- Earth straps bond the frame, tilting body and water pipes of an induction furnace. Each strap's end needs a clean metal seat with a thread. One design serves all eight places.
- It stands on painted steel walls 9 to 10 mm thick, and on an 89 × 3 mm water pipe that mustn't be pierced.
- Cable lug: hole for M10, a tongue 20 mm across and 1.5 mm thick. Its 10 mm barrel begins 16 mm from the screw's axis and hangs 2 mm below the tongue's seat.
- Screw: M10 × 16, with washers 2 and 2.2 mm thick. At one place it waits without a lug.
- Current flows only in a fault, so the contact must still be good after years without use.
- Damp, dust and heat; frame and body are painted.
- 480 a year.

Paint or rust under a lug would spoil an earth that may wait years for its one fault. So the seat is 304 stainless, which can stay bare.

- It is turned, drilled and tapped from bar in one chucking, and its parted end is welded on.
- The diameter is 30 mm. That seats the whole 20 mm tongue and ends 1 mm short of the lug's barrel, which hangs below the seat. A 34 mm boss would lift the lug off its face.
- The M10 thread is 17 mm deep. The screw enters 10.3 mm with a lug and 11.8 mm without, so it never bottoms.
- The hole is blind. With the tap's run-out and the drill's point it ends 5 mm above the foot, which sets the height of 28 mm. The water pipe stays whole; its 3 mm wall would hold only two turns of thread.
- A 1 mm chamfer breaks the face's edge.

The model, in OpenSCAD:

```openscad
// Earth boss. Stainless, so that its face stays bare.

$fn = 96;

PITCH = 1.5;  // M10
DRILL_POINT = 140;
EARTH_BOSS = [30, 28];    // diameter, height
EARTH_THREAD = [10, 17];  // thread, depth

// Height of the cone that a drill leaves, down to the axis.
function drill_point(d) = d / 2 / tan(DRILL_POINT / 2);

// A piece of the lathe from its half section (radius, z).
module turned(outline) {
    rotate_extrude()
        polygon(outline);
}

EARTH_DRILL_DEPTH = EARTH_THREAD[1] + 3 * PITCH;

d = EARTH_BOSS[0];
high = EARTH_BOSS[1];
thread = EARTH_THREAD[0];
deep = EARTH_THREAD[1];
core = thread - PITCH;
floor_z = high - EARTH_DRILL_DEPTH;

turned([
    [0, 0],
    [d / 2, 0],
    [d / 2, high - 1],
    [d / 2 - 1, high],
    [thread / 2, high],
    [thread / 2, high - deep],
    [core / 2, high - deep],
    [core / 2, floor_z],
    [0, floor_z - drill_point(core)]
]);
```
